This plate carries a food machine's gear shafts and motors. (x, z) in mm from centre plane and counter; depth from its front face.

- Bearings 22 x 7, free to slide 0.3: (±50, 255), (±30.5, 198), (±21, 155).
- Motors behind, 0.75 kg each, pilot 28, four M4 on a 70 circle, any rotation: (78.1, 199.8), (-53.2, 162.1), (62, 97), (-117, 230). Module 1 pinions mesh in front.
- Posts in front, spigot 8 x 4, M4: (0, 296), (-78, 204), (76, 147), (±106, 77), (±106, 117), and x -140 and -94 at z 142 and 296.
- Pressed 8 mm axles: (±25, 97). M5x0.5 sensors: (-35, 97), (-117, 178).
- Base at z 25: M4 from below at x ±75; at x ±82.5 a hole and a slot for 4 mm dowels, which are pressed 9 deep into this plate; all at depth 5.
- A press at x -117 pulls up to 125 N vertically.
- 2,400 yearly.

Gear centres, slide posts and motor pilots all depend on each other, so they belong in one plate, machined in one set-up. 6061 aluminium cuts fast and holds threads. The outline is laser cut first, and only seats and holes are milled.

Thickness follows from the bearings: a seat 7.3 mm deep in 10 mm leaves a 2.7 mm shoulder, open in the middle at 18 mm. The seats are 22.02 mm, so the outer rings can slide as shafts warm up. The M4 motor threads use the full 10 mm.

The motor at (-53.2, 162.1) is turned by 10 degrees. Square to the plate, one of its screws would break into the bearing seat at (-30.5, 198).

Two legs, 24 mm wide, reach down to the base, with screws for hold and dowels for place. Between them the plate is cut away up to z 64. The post seats are 4.5 mm deep, so the posts bear on their shoulders. The bearing and post seats have lead-ins.

The model, in FreeCAD:

```python
"""Rear gear plate. x and z are the brief's; y runs to the rear, and the plate's front face lies at y = 184."""

import math
import FreeCAD as App
import Part
from FreeCAD import Vector

BASE_Z, BASE_T = 22, 3
FLOOR_Z = BASE_Z + BASE_T
SHEET = 2
BAY_Y = 140
ROLLER_AXES = {"top": (50, 255), "middle": (30.5, 198), "bottom": (21, 155)}  # x, z of the right roller
ROLLER_TEETH = {name: round(2 * x) for name, (x, _) in ROLLER_AXES.items()}  # module 1: each pair meshes directly
FRONT_PLATE_Y, FRONT_PLATE_T, PLATE_GAP, REAR_PLATE_T = BAY_Y + SHEET, 12, 30, 10
GAP_Y = FRONT_PLATE_Y + FRONT_PLATE_T
REAR_PLATE_Y = GAP_Y + PLATE_GAP
TAIL_BEARING_D, TAIL_BEARING_W, TAIL_FLOAT, TAIL_WAY_D = 22.02, 7, 0.3, 18  # G7 seat of a 608 bearing, which floats in it
PINION_TEETH = 24
MOTOR_HOLES = 49.5
MOTOR_PILOT = 28
UPPER_MOTOR_ANGLE, PLATE_MOTOR_TURNS = -63, (0, -10, 0, 0)  # the second flange is turned, so that its screws miss the bearings
SPACERS = [(0, 296), (-78, 204), (76, 147)]
SPIGOT_D = 8
SPIGOT_L = 4
SENSOR_D = 5
PLATE_LEG_X, LEG_PIN_X, LEG_PIN_D = 75, 82.5, 4
CRANK_X = 25
CRANK_Z = 97
CRANK_TEETH = 50
COMB_THROW = 10
COMB_ROD_HALF = 20
COMB_POST_X = 106
COMB_X = CRANK_X + COMB_THROW
PRESS_X = -117
PRESS_Z = 230
PRESS_ROD_HALF = 23
PRESS_POST_ZS = (142, 296)
CARRIAGE_Z0 = 177
REAR = Vector(0, 1, 0)


def polar(radius, degrees):
    return radius * math.cos(math.radians(degrees)), radius * math.sin(math.radians(degrees))


def outline(y, *points):
    """A polygon of (x, z) points at depth y; a third number rounds that corner."""
    corners = [Vector(p[0], y, p[1]) for p in points]
    starts, ends, arcs = [], [], []
    for i, corner in enumerate(corners):
        radius = points[i][2] if len(points[i]) > 2 else 0
        if not radius:
            starts.append(corner)
            ends.append(corner)
            arcs.append(None)
            continue
        back = (corners[i - 1] - corner).normalize()
        ahead = (corners[(i + 1) % len(corners)] - corner).normalize()
        half = back.getAngle(ahead) / 2
        start = corner + back * (radius / math.tan(half))
        end = corner + ahead * (radius / math.tan(half))
        middle = corner + (back + ahead).normalize() * (radius / math.sin(half) - radius)
        starts.append(start)
        ends.append(end)
        arcs.append(Part.Arc(start, middle, end).toShape())
    edges = []
    for i, arc in enumerate(arcs):
        if arc:
            edges.append(arc)
        edges.append(Part.LineSegment(ends[i], starts[(i + 1) % len(starts)]).toShape())
    return Part.Face(Part.Wire(edges))


def discs(d, places, depth):
    """A pattern of round holes, sunk from the plate's front face."""
    return [Part.makeCylinder(d / 2, depth, Vector(x, REAR_PLATE_Y, z), REAR) for x, z in places]


def step_from(start, distance, degrees):
    return tuple(a + b for a, b in zip(start, polar(distance, degrees)))


def between(a, reach_a, b, reach_b):
    """The point at these distances from a and b that lies to the right."""
    span = math.dist(a, b)
    turn = math.degrees(math.acos((reach_a ** 2 + span ** 2 - reach_b ** 2) / (2 * reach_a * span)))
    return max(step_from(a, reach_a, math.degrees(math.atan2(b[1] - a[1], b[0] - a[0])) + way * turn) for way in (-1, 1))


def pair(u, v):
    return [(-u, v), (u, v)]


def square(centre, side, turn=0):
    return [step_from(centre, side / math.sqrt(2), turn + 45 + 90 * k) for k in range(4)]


ROLLER_PLACES = [(side * x, z) for x, z in ROLLER_AXES.values() for side in (-1, 1)]
PINION_REACH = {name: (teeth + PINION_TEETH) / 2 for name, teeth in ROLLER_TEETH.items()}
UPPER_MOTOR = step_from(ROLLER_AXES["top"], PINION_REACH["top"], UPPER_MOTOR_ANGLE)
LOWER_MOTOR = pair(*between(ROLLER_AXES["middle"], PINION_REACH["middle"], ROLLER_AXES["bottom"], PINION_REACH["bottom"]))[0]
COMB_MOTOR = (CRANK_X + (CRANK_TEETH + PINION_TEETH) / 2, CRANK_Z)
PLATE_MOTORS = [UPPER_MOTOR, LOWER_MOTOR, COMB_MOTOR, (PRESS_X, PRESS_Z)]
PLATE_TAPS = [at for motor, turn in zip(PLATE_MOTORS, PLATE_MOTOR_TURNS) for at in square(motor, MOTOR_HOLES, turn)]
LEG_SCREWS, LEG_PINS = (pair(x, REAR_PLATE_Y + REAR_PLATE_T / 2) for x in (PLATE_LEG_X, LEG_PIN_X))
COMB_POSTS = [(x, CRANK_Z + side * COMB_ROD_HALF) for x in (-COMB_POST_X, COMB_POST_X) for side in (-1, 1)]
PRESS_POSTS = [(PRESS_X + side * PRESS_ROD_HALF, z) for z in PRESS_POST_ZS for side in (-1, 1)]
HOME_SENSORS = [(-COMB_X, CRANK_Z), (PRESS_X, CARRIAGE_Z0 + 1)]


def stepped(at, r, depth, core, core_depth, tip):
    """A blind hole up from the leg's foot: its bore, the narrower core that runs on, and the drill's tip."""
    x, y = at
    return [Part.makeCylinder(r, depth, Vector(x, y, FLOOR_Z)),
            Part.makeCylinder(core, core_depth, Vector(x, y, FLOOR_Z)),
            Part.makeCone(core, 0, tip, Vector(x, y, FLOOR_Z + core_depth))]


def tapped(d, at, depth):
    """A blind thread of that depth from the leg's foot, with its tap drill running on."""
    core = {4: 3.3, 6: 5}[d] / 2
    return stepped(at, d / 2, depth, core, depth + 0.7 * d, 0.6 * core)


def rear_plate_plan():
    leg, wide = PLATE_LEG_X, COMB_POST_X + 8
    return outline(REAR_PLATE_Y,
                   (-147, 132, 6), (-wide, 132, 10), (-wide, 64, 6), (-leg - 12, 64, 8), (-leg - 12, FLOOR_Z), (-leg + 12, FLOOR_Z), (-leg + 12, 64, 12), (leg - 12, 64, 12), (leg - 12, FLOOR_Z), (leg + 12, FLOOR_Z), (leg + 12, 64, 8),
                   (wide, 64, 6), (wide, 126, 10), (109, 140, 10), (109, 234, 8), (66, 276, 10), (10, 305, 8), (-147, 305, 6))


STUBS = [(side * CRANK_X, CRANK_Z) for side in (-1, 1)]
LEG_THREAD, LEG_PIN_DEPTH = 13, 10

spigots = SPACERS + COMB_POSTS + PRESS_POSTS
plate = rear_plate_plan().extrude(REAR * REAR_PLATE_T)
holes = []
for places, d, depth in ((ROLLER_PLACES, TAIL_BEARING_D, TAIL_BEARING_W + TAIL_FLOAT), (spigots, SPIGOT_D, SPIGOT_L + 0.5)):  # seats and their lead-ins
    holes += discs(d, places, depth)
    holes += [Part.makeCone(d / 2 + 0.5, d / 2 - 0.5, 1, Vector(x, REAR_PLATE_Y, z), REAR) for x, z in places]
for places, d in ((ROLLER_PLACES, TAIL_WAY_D), (spigots, 4.5), (PLATE_MOTORS, MOTOR_PILOT + 0.05), (PLATE_TAPS, 4), (STUBS, 8), (HOME_SENSORS, SENSOR_D)):
    holes += discs(d, places, REAR_PLATE_T)
for at in LEG_SCREWS:
    holes += tapped(4, at, LEG_THREAD)
r = LEG_PIN_D / 2
for at in LEG_PINS:  # dowels place the unit, and so the press, on the base
    holes += stepped(at, r, LEG_PIN_DEPTH, r - 0.1, LEG_PIN_DEPTH + 0.5, 1.1)

result = plate.cut(holes).removeSplitter()
Part.show(result)
```
